Behind a servo motor's rear bracket, this piece shields an optical code disc from dust, holds its two light sources and carries the circuit board; 50,000 a year, at about 100 °C. Measured rearward from the bracket's pad, it centres on a nose 22.3 mm across and 1.3 mm high, and three M2 screws on radius 13.5 mm (30, 150, 270°) pass through it; the 32 mm board lies at 10.5 mm, with 1.4 mm locating holes on radius 12.45 mm at 55 and 310°, and must shift 0.2 mm each way for adjustment. Two read heads, 5 mm square, stand on its front face on radius 8.5 mm at 0 and 180°, and reach forward to 9.2 mm. The 21 mm disc turns between 8 and 8.8 mm on an 8 mm hub whose 11 mm flange starts at 7 mm; the LEDs, 4.7 mm across with a 5.4 mm rim whose rear face lies at 3.3 mm, stand on radius 8.5 mm at 0 and 180°, their leads bent outward to the board, all inside a 33 mm cover.

The LEDs must keep their aim at 100 °C, so the holder is moulded in PBT with 30 % glass, in a plain two-plate mould.

A ring with a wall of about 1.1 mm surrounds the disc, with an inside diameter of 23.8 mm. The floor, from 5.3 to 6.5 mm, stays 0.5 mm clear of the hub's flange, and its 9 mm hole passes the hub. Round each LED the floor is thickened down to 3.3 mm, which guides the case over about 3 mm in a 4.8 mm hole and gives the rim a stop.

Notches 4.4 mm wide at the foot let the leads out. Their sides lean 3°, because the mould halves shut on each other there.

Three bosses carry the screws' clamp from board to bracket. Two 1 mm pegs give the board its 0.2 mm of shift each way, and their unequal angles let it fit one way only. Inside corners are rounded 0.5 to 0.8 mm.

CAD program (build123d, mm):

```python
"""Encoder holder. Dust ring round the disc, with a floor that holds both LEDs."""

import math
from build123d import *

EDGE = 0.3  # lead-ins and broken edges
SHUT_DRAFT = 3  # of windows and notches, along which a mould's halves shut on each other
ENCODER_SCREW_R = 13.5
ENCODER_SCREW_ANGLES = (30, 150, 270)
HOLDER_BORE, HOLDER_D, HOLDER_H = 22.4, 26, 10.5
HOLDER_ROOM = 23.8  # round the disc: clears the read heads and their solder by 0.4
HOLDER_FLOOR_AT, HOLDER_FLOOR_T, HOLDER_HOLE = 5.3, 1.2, 9
HOLDER_BOSS_D, M2_CLEAR = 4.4, 2.2
HOLDER_DRAFT = 0.5
HOLDER_BLEND, UNDER_BLEND, BOSS_BLEND = 0.6, 0.5, 0.8  # inside corners: on the floor, under it, and between the wall and bosses or seats
BOARD_PEG_D, BOARD_PEG_H = 1, 1
BOARD_PEG_R = (HOLDER_ROOM + HOLDER_D) / 4
BOARD_PEG_ANGLES = (55, 310)  # the board fits one way only
TRACK_R = 8.5  # of the disc's code tracks: 1024 lines, each divided by 8192
HEAD_ANGLES = (0, 180)  # the mean of two opposite heads is free of the disc's run-out and the bearing's play
LED_D = 4.7
LED_SEAT_D, LED_SEAT_AT, LED_HOLE = 6.8, 3.3, LED_D + 0.1
LED_NOTCH_W = 4.4  # at the holder's foot
STAND = (Align.CENTER, Align.CENTER, Align.MIN)


def slope(degrees):
    return math.tan(math.radians(degrees))


def polar(radius, angle):
    return radius * math.cos(math.radians(angle)), radius * math.sin(math.radians(angle))


def section(*points):
    """A half section through (radius, z) points, to be revolved about z."""
    with BuildSketch(Plane.XZ) as sketch:
        with BuildLine():
            Polyline(*points, close=True)
        make_face()
    return sketch.sketch


def led_notch():
    """Lets out the leads of the LED on +x."""
    with BuildPart() as notch:
        with BuildSketch():
            with Locations((HOLDER_D / 2, 0)):
                Rectangle(HOLDER_D - 2 * TRACK_R, LED_NOTCH_W)
        extrude(amount=LED_SEAT_AT, taper=SHUT_DRAFT)
    return notch.part


def blended(radius, places, lobe, mode):
    """A circle with round lobes added or taken out, and their corners rounded."""
    with BuildSketch() as outline:
        Circle(radius)
        with Locations(*places):
            Circle(lobe, mode=mode)
        fillet([v for v in outline.vertices() if abs(math.hypot(v.X, v.Y) - radius) < 0.01 and any(abs(math.dist((v.X, v.Y), place) - lobe) < 0.01 for place in places)], BOSS_BLEND)
    return outline.sketch


def holder_pocket(outline, mouth, floor, blend):
    """Drafted from its mouth to its floor, where it is rounded."""
    with BuildPart() as pocket:
        extrude(Pos(0, 0, mouth) * outline, floor - mouth)
        draft(pocket.faces().filter_by(GeomType.CYLINDER), Plane((0, 0, mouth), z_dir=(0, 0, floor - mouth)), HOLDER_DRAFT)
        fillet(pocket.edges().filter_by_position(Axis.Z, floor - 0.1, floor + 0.1), blend)
    return pocket.part


bore, boss, lean = HOLDER_BORE / 2, HOLDER_BOSS_D / 2, slope(HOLDER_DRAFT)
top, neck, notch = HOLDER_FLOOR_AT + HOLDER_FLOOR_T, bore - LED_SEAT_AT * lean, led_notch()
screws, seats = [polar(ENCODER_SCREW_R, a) for a in ENCODER_SCREW_ANGLES], [polar(TRACK_R, a) for a in HEAD_ANGLES]
outside = blended(HOLDER_D / 2 + HOLDER_H * lean, screws, boss + HOLDER_H * lean, Mode.ADD)
room = holder_pocket(blended(HOLDER_ROOM / 2, screws, boss, Mode.SUBTRACT), HOLDER_H, top, HOLDER_BLEND)
under = holder_pocket(blended(neck, seats, LED_SEAT_D / 2, Mode.SUBTRACT), LED_SEAT_AT, HOLDER_FLOOR_AT, UNDER_BLEND)
with BuildPart() as holder:
    extrude(outside, HOLDER_H, taper=HOLDER_DRAFT)
    revolve(section((0, 0), (bore + EDGE, 0), (bore - EDGE * lean, EDGE), (neck, LED_SEAT_AT), (0, LED_SEAT_AT)), Axis.Z, mode=Mode.SUBTRACT)
    add([room, under], mode=Mode.SUBTRACT)
    Cylinder(HOLDER_HOLE / 2, top, align=STAND, mode=Mode.SUBTRACT)
    with Locations(*screws):
        Cone(M2_CLEAR / 2 + HOLDER_H * lean, M2_CLEAR / 2, HOLDER_H, align=STAND, mode=Mode.SUBTRACT)
    with Locations(*seats):
        Cylinder(LED_HOLE / 2, top, align=STAND, mode=Mode.SUBTRACT)
    with Locations(*[(*polar(BOARD_PEG_R, a), HOLDER_H) for a in BOARD_PEG_ANGLES]):
        Cylinder(BOARD_PEG_D / 2, BOARD_PEG_H, align=STAND)
    with Locations(*[Rot(0, 0, a) for a in HEAD_ANGLES]):
        add(notch, mode=Mode.SUBTRACT)

result = holder.part
```
